- The barrel on which a power cable is wound in eleven layers; a fan inside must blow cooling air out between the turns.
- Cable: 6.3 mm across, laid 7 mm apart, never bent tighter than 65 mm radius at its centreline.
- Datum: drum axis, middle of its length. The side discs' inner faces lie at ±162. Each has a ring groove of 141 to 149 mm diameter, 1.5 deep, for the barrel's end.
- Two discs of 143 mm diameter lie inside, one at each end.
- Four M6 tie rods inside, on a 128 mm circle, clamp the side discs onto the barrel's ends; this grip carries the torque.
- At one end the cable dives inward. A 7 mm thick tongue against the side disc fills everything beyond a chord 56.4 mm from the axis.
- Load: 20 N m and 256 N of cable pull, plus the squeeze of the winding.
- Damp air. 60 a year.

The cable's bend limit allows a barrel down to about 124 mm. I take a stock size of 6061 tube, 150 x 3 mm, which puts the first layer's centreline at 78 mm and leaves a 144 mm bore around the inner discs.

It is 327 mm long, so both ends reach the bottoms of the grooves. They are turned to 148.8 mm over the last 3 mm. The 0.2 mm of play there centres the side discs, and 2.4 mm of wall remains.

For the air I drill 100 holes of 14 mm, ten rows of ten. Each is two cable pitches wide, so a gap between turns always lies over it. A notch milled 8.8 mm deep beyond a chord 56 mm from the axis lets the cable and the tongue through at one end.

The winding presses the cable's sheath onto the outer edges of the holes and the notch. Sharp edges can cut it, so I round them to 0.5 mm. At the notch the rounding stops at the turned end, which lies 0.6 mm lower, clear of the cable. The notch's two inner corners get the same radius, so that the rounding runs on through them, and the tongue's corner still clears them by 0.28 mm.

CAD program (build123d, mm):

```python
"""Drum core."""

from collections import namedtuple
from math import acos, sin, tan
from build123d import *

X = Vector(1, 0, 0)
Z = Vector(0, 0, 1)
UP = (Align.CENTER, Align.CENTER, Align.MIN)
Hole = namedtuple("Hole", "at way d depth kind through mouth pitch", defaults=("drill", True, 0, 0))
DRUM_WIDE = 324
DRUM_CORE = 150
DRUM_WALL = 3
CORE_VENT = 14
CORE_VENT_ROWS = range(-135, 136, 30)
CORE_VENT_COUNT = 10
CORE_SPIGOT = 149
CORE_GROOVE = (4, 1.5)
ANCHOR_GROOVE = 7
NOTCH_CHORD = 56
ROUNDING = 0.5  # of the edges under the cable, and of the notch's inner corners


def outline(corners):
    """A face through corners (x, y), or (x, y, radius) where they are rounded."""
    points, edges, spans = [Vector(c[0], c[1]) for c in corners], [], []
    for k, corner in enumerate(corners):
        here, radius = points[k], corner[2] if len(corner) > 2 else 0
        back, on = (points[k - 1] - here).normalized(), (points[(k + 1) % len(points)] - here).normalized()
        half = acos(max(-1, min(1, back.dot(on)))) / 2
        reach = radius / tan(half)
        spans.append((here + back * reach, here + (back + on).normalized() * (radius / sin(half) - radius) if radius else None, here + on * reach))
    for k, (start, middle, end) in enumerate(spans):
        if middle is not None:
            edges.append(Edge.make_three_point_arc(start, middle, end))
        if (end - spans[(k + 1) % len(spans)][0]).length > 1e-6:
            edges.append(Edge.make_line(end, spans[(k + 1) % len(spans)][0]))
    face = Face(Wire(edges))
    return face if face.normal_at().Z > 0 else -face


def cut_holes(*holes):
    """Holes in the piece being built. Threads are plain at the major diameter; a blind one is drilled two pitches deeper."""
    for hole in holes:
        with Locations(Plane(hole.at, z_dir=hole.way)):
            Cylinder(hole.d / 2, hole.depth, align=UP, mode=Mode.SUBTRACT)
            if hole.kind == "tap" and not hole.through:
                Cylinder(tap_drill(hole) / 2, hole.depth + 2 * hole.pitch, align=UP, mode=Mode.SUBTRACT)
            if hole.mouth:
                Cone(hole.mouth / 2, hole.d / 2, (hole.mouth - hole.d) / 2, align=UP, mode=Mode.SUBTRACT)


def tap_drill(hole):
    return round(hole.d - hole.pitch, 1)


def turned(outside, inside=None):
    """The half section of a round piece, in the XZ plane; both lists run up its axis."""
    return Plane.XZ * outline([*outside, *reversed(inside or [(0, outside[0][1]), (0, outside[-1][1])])])


def core_hole(angle, z, d):
    way = X.rotate(Axis.Z, angle)
    return Hole(way * (DRUM_CORE / 2 + 1) + Z * z, -way, d, DRUM_WALL + 2)


CORE_END, NOTCH_FROM = DRUM_WIDE / 2 + CORE_GROOVE[1], DRUM_WIDE / 2 - ANCHOR_GROOVE - 0.3
CORE_HOLES = [core_hole(360 * k / CORE_VENT_COUNT, z, CORE_VENT) for z in CORE_VENT_ROWS for k in range(CORE_VENT_COUNT)]
CORE_OUTSIDE = [(DRUM_CORE / 2, CORE_END - 3), (CORE_SPIGOT / 2 - 0.1, CORE_END - 3), (CORE_SPIGOT / 2 - 0.1, CORE_END - 0.3), (CORE_SPIGOT / 2 - 0.4, CORE_END)]

with BuildPart() as core:
    # Turned by 90 degrees, the barrel's seam lies clear of the holes and the notch
    revolve(Rot(0, 0, 90) * turned([*[(r, -z) for r, z in reversed(CORE_OUTSIDE)], *CORE_OUTSIDE], [(DRUM_CORE / 2 - DRUM_WALL, s * CORE_END) for s in (-1, 1)]), Axis.Z)
    notch = outline([(NOTCH_CHORD, NOTCH_FROM, ROUNDING), (DRUM_CORE, NOTCH_FROM), (DRUM_CORE, CORE_END), (NOTCH_CHORD, CORE_END)])
    extrude(Plane.XZ.offset(-DRUM_CORE) * notch, amount=2 * DRUM_CORE, mode=Mode.SUBTRACT)
    cut_holes(*CORE_HOLES)
    barrel = core.faces().sort_by(SortBy.AREA)[-1]  # the face under the cable: all its edges are rounded but the seam and the turned ends' shoulders
    fillet([e for e in barrel.edges() if e.length < DRUM_CORE and abs((e @ 0.5).Z) < CORE_END - 3 - ROUNDING], ROUNDING)

result = core.part
```
